- Covers the roll motor of a robot's right shoulder against knocks and spray, while letting its heat out.
- Datum: the pitch axis at the bracket's inner face. X forward, Y outward (to the robot's right), Z up.
- Motor: 80 mm across, axis along X at Y 56.5, Z -16.5, from X 35 back to X -25.5, then 69 mm across back to X -37.5.
- Bracket: a front plate at X 35 with a rim of 57 mm radius about Y 61, Z -7; a foot 8 mm thick from Y 0; a skirt round the motor, 43 mm in radius, back to X 29, which curves into the foot.
- M3 threads in the plate at Y 52, Z 35 and Y 95, Z 14.
- It goes on from behind, and moves with the arm about the pitch axis only. When the arm lifts sideways, the flat end of the upper arm's motor swings round the cover, 70.5 mm from the roll motor's axis.
- 50 a year; painted.

At 50 a year a mould isn't worth having, and the shape has deep screw wells inside a closed dome. Powder-printed PA12 makes that in one piece, without supports, and takes paint.

The shell is a body of revolution with a 2 mm wall. It starts at the plate's 57 mm radius, swells slightly to 57.8 and closes at X -48 with a 24 mm rounded edge. That leaves 8.5 mm behind the motor for air; the motor's lead comes out of the foot and plugs in at its inner side. The shell reaches at most 57.8 + 10.5 = 68.3 mm from the motor's axis, so the upper arm's motor passes it with 2.2 mm to spare.

Two hollow bosses, 10 mm across, run forward to the bracket. The screws go in from behind, and their heads sit deep on 2 mm of plastic, out of sight.

On the inner side I cut the shell off 0.5 mm clear of the bracket's foot. It is also relieved round the skirt by 0.5 mm, so the printed part never has to fit tightly on the milled one. Five slots, 36 x 3 mm, let warm air out at the back, where spray from ahead can't enter directly.

The model, in FreeCAD:

```python
"""Right shoulder cover. Here Y points to the robot's left: the left cover is drawn first, then mirrored, so this one lies at -Y."""

import math
import FreeCAD as App
import Part
from FreeCAD import Vector

GAP = 0.5
CLEARANCE = {2: 2.4, 2.5: 2.9, 3: 3.4, 4: 4.5, 5: 5.5, 6: 6.6, 8: 9}  # ISO 273 medium
COUNTERBORE = {3: 6.5, 4: 8, 5: 10, 6: 11}  # DIN 974
ROLL_OUT = 56.5
ROLL_DROP = 16.5
COVER = 2
COVER_BOSS = 10
ARM_RING = 44
SHOULDER_FLANGE = 26
SHOULDER_HEEL = 34
SHOULDER_FOOT = 8
SHOULDER_FRONT = 35
ARM_SKIRT = 6
ARM_COVE = 8.5
SHOULDER_DOME, SHOULDER_BACK = (61, -7, 57), -48  # y, z, radius
SHOULDER_SCREWS = [(52, 35), (95, 14)]

X = Vector(1, 0, 0)
Y = Vector(0, 1, 0)
BACK = Vector(-1, 0, 0)


def polar(radius, angle, centre=(0, 0)):
    return (centre[0] + radius * math.cos(math.radians(angle)), centre[1] + radius * math.sin(math.radians(angle)))


def outline(corners):
    """A face through (x, y) or (x, y, corner radius)."""
    points = [Vector(c[0], c[1], 0) for c in corners]
    bends = []
    for i, corner in enumerate(corners):
        p = points[i]
        if len(corner) == 2:
            bends.append((p, None, p))
            continue
        radius = corner[2]
        u = (points[i - 1] - p).normalize()
        v = (points[(i + 1) % len(points)] - p).normalize()
        half = u.getAngle(v) / 2
        reach = radius / math.tan(half)
        middle = p + (u + v).normalize() * (radius / math.sin(half) - radius)
        bends.append((p + u * reach, middle, p + v * reach))
    edges = []
    for (start, middle, end), (onward, _, _) in zip(bends, bends[1:] + bends[:1]):
        if middle is not None:
            edges.append(Part.Arc(start, middle, end).toShape())
        edges.append(Part.LineSegment(end, onward).toShape())
    return Part.Face(Part.Wire(edges))


def belt(circles, x):
    """The outline, square to X, that runs anticlockwise round (y, z, radius) circles on their tangents."""
    angles = []
    for (y0, z0, r0), (y1, z1, r1) in zip(circles, circles[1:] + circles[:1]):
        angles.append(math.degrees(math.atan2(z1 - z0, y1 - y0) - math.acos((r0 - r1) / math.hypot(y1 - y0, z1 - z0))))
    arcs = []
    for i, (y, z, radius) in enumerate(circles):
        first = angles[i - 1]
        sweep = (angles[i] - first) % 360
        arcs.append([Vector(x, *polar(radius, first + sweep * t, (y, z))) for t in (0, 0.5, 1)])
    edges = []
    for arc, following in zip(arcs, arcs[1:] + arcs[:1]):
        edges.append(Part.Arc(*arc).toShape())
        edges.append(Part.LineSegment(arc[2], following[0]).toShape())
    return Part.Face(Part.Wire(edges))


def screw_wells(places, outer, hollow, depth=60):
    """The cover between outer and hollow, with hollow bosses from its skin down to the places where M3 screws hold it."""
    for place in places:
        hollow = hollow.cut(Part.makeCylinder(COVER_BOSS / 2, depth, place, BACK))
    piece = outer.cut(hollow)
    for place in places:
        piece = piece.cut(Part.makeCylinder(CLEARANCE[3] / 2, COVER, place, BACK))
        piece = piece.cut(Part.makeCylinder(COUNTERBORE[3] / 2, depth, place + BACK * COVER, BACK))
    return piece.removeSplitter()


def shoulder_skirt(play=0):
    return belt([(ROLL_OUT, -ROLL_DROP, ARM_RING - 1 + play), *((3, z, 3 + play) for z in (SHOULDER_FLANGE, -SHOULDER_HEEL))], SHOULDER_FRONT)


def make_left_shoulder_cover():
    y, z, radius = SHOULDER_DOME
    centre = Vector(0, y, z)

    def dome(t):
        profile = outline([(SHOULDER_FRONT, 0), (SHOULDER_FRONT, radius - t), (0, radius + 1 - t, 200), (SHOULDER_BACK + t, radius - 3 - t, 24 - t), (SHOULDER_BACK + t, 0)])
        profile.rotate(Vector(0, 0, 0), X, 180)  # the seam starts on the side that the foot cuts open
        profile.translate(centre)
        return profile.revolve(centre, X, 360)

    piece = screw_wells([Vector(SHOULDER_FRONT, *p) for p in SHOULDER_SCREWS], dome(0), dome(COVER), 90)
    foot = Part.makeBox(4 * SHOULDER_FRONT, SHOULDER_FOOT + GAP, 4 * SHOULDER_FLANGE, Vector(-2 * SHOULDER_FRONT, 0, -2 * SHOULDER_FLANGE))
    piece = piece.cut(foot)
    piece = piece.cut(shoulder_skirt(GAP).extrude(BACK * (ARM_SKIRT + ARM_COVE)))
    for k in range(-2, 3):  # vents
        vent = Part.makeBox(5, 36, 3, Vector(SHOULDER_BACK - 1, y - 18, z + 7 * k - 1.5))
        vent = vent.makeFillet(1.4, [e for e in vent.Edges if e.BoundBox.XLength > 4])
        piece = piece.cut(vent)
    return piece.removeSplitter()


shape = make_left_shoulder_cover()

result = shape.mirror(Vector(0, 0, 0), Y)
Part.show(result)
```
